This cover closes the right side of a laboratory instrument, beside its valve compartment. 400 a year.

Datum: the cover's lower front outer corner; sizes run inward, rearward and up.
- Front: a steel plate lies 1.5 behind the datum, with M3 nuts 8.5 inward at heights 205, 330 and 395.
- Rear: the next panel's flange begins at 115.5. Three M3 screws come through it from behind, 20 inward at heights 90, 230 and 390. They can't be reached from the front.
- The base's rim, 52 high, runs 10 inward along the whole length. A deck also ends 10 inward; beside the cover it is only a plate, from height 125 to 128, and runs from the front to 113.4 rearward. A heat sink, 64 high, stands 22 inward, up to 45 rearward.
- The lower edge of a hinged hood lies above the cover, at height 410.
- Three snap-in plugs for 40 mm holes, which close places for optional valves, are centred 34 rearward at heights 63, 166 and 293.
- The hood shuts against the front edge. Solvent splashes are wiped off.

The cover needs a flat face, two fixing edges and a coat that stands wiping. That is folded sheet: 1.5 mm DC01 steel, laser-cut, bent twice and powder coated, with no tool to pay for.

The front flange is 13 deep and takes three clearance holes of 3.4, 8.5 inward. The rear flange is 26 deep, because its screws sit 20 inward. They arrive from behind, so this flange carries clinch nuts in 4.2 holes and no loose nut has to be held.

Both flanges would hit the base's rim, so they are cut back to 9.5 inward, which leaves 0.5. The rear one is narrow up to 54. The front one stays narrow up to 195, past the deck as well.

The sheet ends at 408.5, which leaves 1.5 under the hood. The three 40 mm holes are cut in the same laser run, so a valve can be added later without drilling a painted panel. At the brief's height of 63 the lowest place wouldn't take one: its hole would start at 43, and the rim behind it reaches 52, so a valve that fills the hole would strike the rim 10 inward. This hole therefore sits at 86; it spans 66 to 106, above the rim and the heat sink and under the deck. Its plug goes up with it, 23 above the height in the brief, which the lead engineer is asked to correct. Even so, a valve there may reach only 45 inward: the foam round a cold pan begins at 45.8.

CAD program (OpenSCAD, mm):

```openscad
// Valve panel. The brief's datum is at x 140, y 231, z 0; inward is -x, rearward +y, up +z.

$fn = 96;
eps = 0.01;

HALF = 140;
SKIN = 1.5;  // sheet of the covers; a bend's inside radius is the thickness
BASE_RIM = 52;
BASE_HALF = 130;
WALL_Y = 348;
WALL_HALF = 136.5;
PANEL_TOP = 408.5;
PANEL_Y = WALL_Y - SKIN;
BAY_Y = 231;
BAY_LOW = 185;
PLUGS = [86, 166, 293];  // the lowest hole begins 2 above the heat sink
PLUG_Y = 265;
PLUG_HOLE = 40;

CLEARANCE = 3.4;    // M3 screw
CLINCH_HOLE = 4.2;  // M3 clinch nut
RIGHT_SCREWS = [90, 230, 390];
VALVE_PANEL_SCREWS = [205, 330, 395];

t = SKIN;

// A right-angle bend around the outer corner at the origin, and its leg along +y.
// The parent sheet lies along +x, from 2 t on.
module flange(leg) {
    intersection() {
        translate([2 * t, 2 * t])
            difference() {
                circle(2 * t);
                circle(t);
            }
        square(2 * t);
    }
    translate([0, 2 * t])
        square([t, leg - 2 * t]);
}

module profile() {
    translate([HALF - t, BAY_Y + 2 * t])
        square([t, PANEL_Y - BAY_Y - 4 * t]);
    translate([HALF, BAY_Y])
        rotate(90)
            flange(13);
    translate([HALF, PANEL_Y])
        mirror([0, 1])
            rotate(90)
                flange(26);
}

// Cuts a flange's leg away up to height z; y is the leg's front face.
module pocket(y, z) {
    translate([0, y - eps, -eps])
        cube([BASE_HALF + 0.5, t + 2 * eps, z + eps]);
}

// A hole rearward through a flange's leg; y is the leg's front face.
module flange_hole(x, y, z, d) {
    translate([x, y - eps, z])
        rotate([-90, 0, 0])
            cylinder(d = d, h = t + 2 * eps);
}

difference() {
    linear_extrude(PANEL_TOP)
        profile();

    pocket(BAY_Y, BAY_LOW + 10);
    pocket(PANEL_Y - t, BASE_RIM + 2);

    // places for the optional valves
    for (z = PLUGS)
        translate([HALF + eps, PLUG_Y, z])
            rotate([0, -90, 0])
                cylinder(d = PLUG_HOLE, h = t + 2 * eps);

    for (z = VALVE_PANEL_SCREWS)
        flange_hole(WALL_HALF - 5, BAY_Y, z, CLEARANCE);

    // The holes that the clinch nuts are pressed into.
    for (z = RIGHT_SCREWS)
        flange_hole(HALF - 20, PANEL_Y - t, z, CLINCH_HOLE);
}
```
